The push ring of a wheeled jack sits round its upright reservoir. The ring's own collar is open on one side, so that it can go on sideways. This part closes the opening and grips the reservoir.

Datum: the reservoir's axis.

- Reservoir: painted tube, 105 mm outside.
- The ring's collar ends in two flat radial legs, 120 degrees apart across the opening and 18 mm high. The face of each toward the opening lies on a radial line.
- Each leg has a 6.6 mm hole, 74 mm from the axis, for an M6 bolt square to the leg.
- The bolts must still have something to draw up when the part lies on the tube.
- The ring's tube starts 170 mm from the axis.
- Load: a hand pulls the ring with 200 N, straight away from the column.
- 3,000 a year, in a workshop.

A bent strip suits this: S355 in its cold-forming grade, 3 x 18 mm, laser-cut, rolled to the tube between its flat ends, then its ears bent out, and powder-coated.

The rolled part hugs the reservoir over 95 degrees. A flat of nearly 4 mm follows on each side before the bend to the ear, so that rolling and bending do not run into each other. The inside radius of the bends is 3 mm, one thickness, which is why the grade matters.

Each ear lies 3 mm off the ring's leg. That gap is what the bolts draw up. The ears reach 93 mm from the axis and have slots 6.6 mm wide, which run outward from the bolt's place.

A pull of 200 N puts 200/(2 sin 60°) = 115 N on each bolt. At about 20 mm from the collar this bends the ear with 2.3 Nm, or 85 MPa.

Tightening asks more of the ear than the pull does. The ear begins to yield at 355 MPa x 27 mm³ / 20 mm = 480 N in the bolt, which an M6 reaches at some 0.6 Nm. A spanner goes well past that, so the ears bend for good toward the legs. The cold-forming grade stands this, and the grip stays above the 115 N that the pull needs. But an ear drawn onto its leg has nothing left to give: when the ring has been off, fit a new strap.

CAD program (CadQuery, mm):

```python
"""Clamp strap."""

from math import cos, pi, radians, sin
import cadquery as cq

TANK_D = 105
STRAP_H = 18
STRAP_T = 3
STRAP_BEND = 4.5
STRAP_GAP = 3
CLAMP_HUG = 95  # leaves a short flat between the rolled collar and each knee
CLAMP_WRAP = 120
EAR_R = 93
EAR_BOLT_R = 74
EAR_SLOT = 11
EAR_HOLE = 6.6


def strap_side(reach, gap, wrap, hug, offset):
    """Points along one face of a strap, from the tip of one radial leg round the reservoir to the other."""
    collar, aside, lost = (TANK_D + STRAP_T) / 2, gap + STRAP_T / 2 + STRAP_BEND, radians(wrap - hug) / 2
    knee = (collar + STRAP_BEND - aside * sin(lost)) / cos(lost)
    bend, roll = STRAP_BEND - offset, collar + offset
    middle, turn = lost / 2 - 3 * pi / 4, radians(wrap)
    half = [
        (reach, aside - bend),
        (knee, aside - bend),
        (knee + bend * cos(middle), aside + bend * sin(middle)),
        (knee - bend * cos(lost), aside - bend * sin(lost)),
        (roll * cos(lost), roll * sin(lost)),
    ]
    # the second leg mirrors the first about the middle of the wrap
    other = [(x * cos(turn) + y * sin(turn), x * sin(turn) - y * cos(turn)) for x, y in reversed(half)]
    return half + [(roll * cos(turn / 2), roll * sin(turn / 2))] + other


def draw_side(sketch, p):
    """Draw the legs, knees, flats and collar of one face, starting from its first point."""
    return (
        sketch.lineTo(*p[1])
        .threePointArc(p[2], p[3])
        .lineTo(*p[4])
        .threePointArc(p[5], p[6])
        .lineTo(*p[7])
        .threePointArc(p[8], p[9])
        .lineTo(*p[10])
    )


reach = EAR_R
gap = STRAP_GAP
wrap = CLAMP_WRAP
hug = CLAMP_HUG
slot = EAR_SLOT

outer = strap_side(reach, gap, wrap, hug, STRAP_T / 2)
inner = strap_side(reach, gap, wrap, hug, -STRAP_T / 2)[::-1]

outline = draw_side(cq.Workplane("XY").moveTo(*outer[0]), outer)
outline = draw_side(outline.lineTo(*inner[0]), inner)
strap = outline.close().extrude(STRAP_H / 2, both=True)

bolt_slot = (
    cq.Workplane("XZ")
    .center(EAR_BOLT_R + slot / 2, 0)
    .slot2D(slot + EAR_HOLE, EAR_HOLE)
    .extrude(gap + STRAP_T + 1, both=True)
)
strap = strap.cut(bolt_slot).cut(bolt_slot.rotate((0, 0, 0), (0, 0, 1), wrap))

result = strap
```
